Design the piece that joins a 27 g action camera to the frame plate of a filming quadcopter.

Datum: the plate's face on the camera's side, x = 0 on the centre line, y towards the tail, z away from the plate, mm.
- M2 screws pass through the 2 mm plate at (0, -29.5) and (0, -18.0), with button heads 3.8 across on the camera's side. Both must be reached with a key.
- The camera's lug is 3 wide and 3.2 in radius, with a hole for an M3 x 12 bolt. The bolt lies along x at y = -32, z = 6.6.
- The camera's case begins at z = 10.
- The user sets the camera's angle with one key, and the bolt's friction holds it.
- In a wall bump the camera pulls on the lug with about 15 N. Propeller buzz should be softened.
- Quantity: 300 a year.

A fork on a flat foot does this with one bolt. I mould it in TPU, which gives in a bump and puts a soft layer between plate and camera; how much buzz it stops is to be tested.

The foot is 15 x 20.2 mm and 2 mm thick, and takes both M2 screws. The fork has two 3 mm cheeks with a 3 mm gap, the lug's own width, so the bolt draws them shut and friction sets the angle. The cheeks are rounded to 3.1 mm about the bolt, which leaves 0.3 mm to the camera's case.

To tighten with one key, the nut must not turn. Two walls beside one cheek, 5.5 mm apart at the foot, hold its flats. The front M2 screw lies between the cheeks, where its 3.8 mm head wouldn't fit the gap, so a tapered round relief is cut into both for the head and its key.

The mould parts at the foot's seat, the fork and the nut's walls have at least half a degree of draft, and a side pin forms the bolt hole.

CAD program (CadQuery, mm):

```python
"""Camera mount. Its seat on z = 0; it stands towards -z, so the brief's heights are negative here."""

from math import cos, radians, sin, sqrt, tan
import cadquery as cq

DECK = 50  # the motors' face of the main plate, above the floor
MAIN_T = 2
M2_CLEAR = 2.2
MOUNT_SCREW_Y = -29.5
MAIN_BACK = DECK - MAIN_T
DRAFT = 1
BORE_DRAFT = 0.5
BOARD_PATTERN = 25.5
BOARD_HOLE_R = BOARD_PATTERN / sqrt(2)
ACTION_H = 38
ACTION_Y = -32
LUG_RISE = 3.4
MOUNT_W, MOUNT_Y, MOUNT_T, FORK_W, FORK_GAP, FORK_HEEL, FORK_R = 15, (-35.2, -15), 2, 9, 3, 8, 3.1  # the bolt draws the fork shut on the lug
NUT_STOP = (1.6, 6.4)  # thickness and height of the two walls that keep the nut from turning
M3_CLEAR = 3.2
M3_NUT_AF = 5.5
PIVOT_Z = ACTION_H + LUG_RISE
BUTTON_D = 3.8
BOARD_SCREWS = [(BOARD_HOLE_R, 0), (0, BOARD_HOLE_R), (-BOARD_HOLE_R, 0), (0, -BOARD_HOLE_R)]


def polar(radius, angle):
    return radius * cos(radians(angle)), radius * sin(radians(angle))


pivot = (ACTION_Y, PIVOT_Z - MAIN_BACK)
toe, crown, heel = (
    (pivot[0] + y, pivot[1] + z) for y, z in (polar(FORK_R, angle) for angle in (180 + DRAFT, 270, 320))
)

# the two walls beside the nut, narrowing away from the seat
wall_x0, wall_x1 = -MOUNT_W / 2 + 0.3, -FORK_GAP / 2 - 1.5
wall_y = (M3_NUT_AF + NUT_STOP[0]) / 2
stops = (
    cq.Workplane(cq.Plane(origin=(0, ACTION_Y, 0), xDir=(1, 0, 0), normal=(0, 0, -1)))
    .pushPoints([((wall_x0 + wall_x1) / 2, -wall_y), ((wall_x0 + wall_x1) / 2, wall_y)])
    .rect(wall_x1 - wall_x0, NUT_STOP[0])
    .extrude(MOUNT_T + NUT_STOP[1], taper=BORE_DRAFT)
)

# one leg of the fork: its side view, cut to the drafted thickness, which is nominal at the pivot
lean = -pivot[1] * tan(radians(BORE_DRAFT))
thickness = (
    cq.Workplane("XZ")
    .polyline([
        (FORK_GAP / 2 - lean, 0),
        (FORK_W / 2 + lean, 0),
        (FORK_W / 2 - lean, 2 * pivot[1]),
        (FORK_GAP / 2 + lean, 2 * pivot[1]),
    ])
    .close()
    .extrude(DECK, both=True)
)
leg = (
    cq.Workplane("YZ")
    .moveTo(*heel)
    .lineTo(ACTION_Y + FORK_HEEL, -MOUNT_T)
    .lineTo(MOUNT_Y[0], -MOUNT_T)
    .lineTo(*toe)
    .threePointArc(crown, heel)
    .close()
    .extrude(FORK_W)
    .intersect(thickness)
)
fork = leg.mirror("YZ", union=True)

pivot_hole = cq.Workplane("YZ").center(*pivot).circle(M3_CLEAR / 2).extrude(MOUNT_W, both=True)
# room for the screw's head and its key
key_room = cq.Workplane(
    obj=cq.Solid.makeCone(
        BUTTON_D / 2 + 0.1,
        BUTTON_D / 2 + 0.3,
        FORK_R - pivot[1],
        pnt=cq.Vector(0, MOUNT_SCREW_Y, -MOUNT_T),
        dir=cq.Vector(0, 0, -1),
    )
)
screw_holes = (
    cq.Workplane("XY")
    .pushPoints([(0, MOUNT_SCREW_Y), BOARD_SCREWS[3]])
    .circle(M2_CLEAR / 2)
    .extrude(-MOUNT_T)
)

mount = (
    cq.Workplane("XY")
    .center(0, sum(MOUNT_Y) / 2)
    .rect(MOUNT_W, MOUNT_Y[1] - MOUNT_Y[0])
    .extrude(-MOUNT_T)
    .edges("|Z")
    .fillet(1.2)
    .union(fork)
    .union(stops)
    .cut(pivot_hole)
    .cut(key_room)
    .cut(screw_holes)
)

result = mount
```
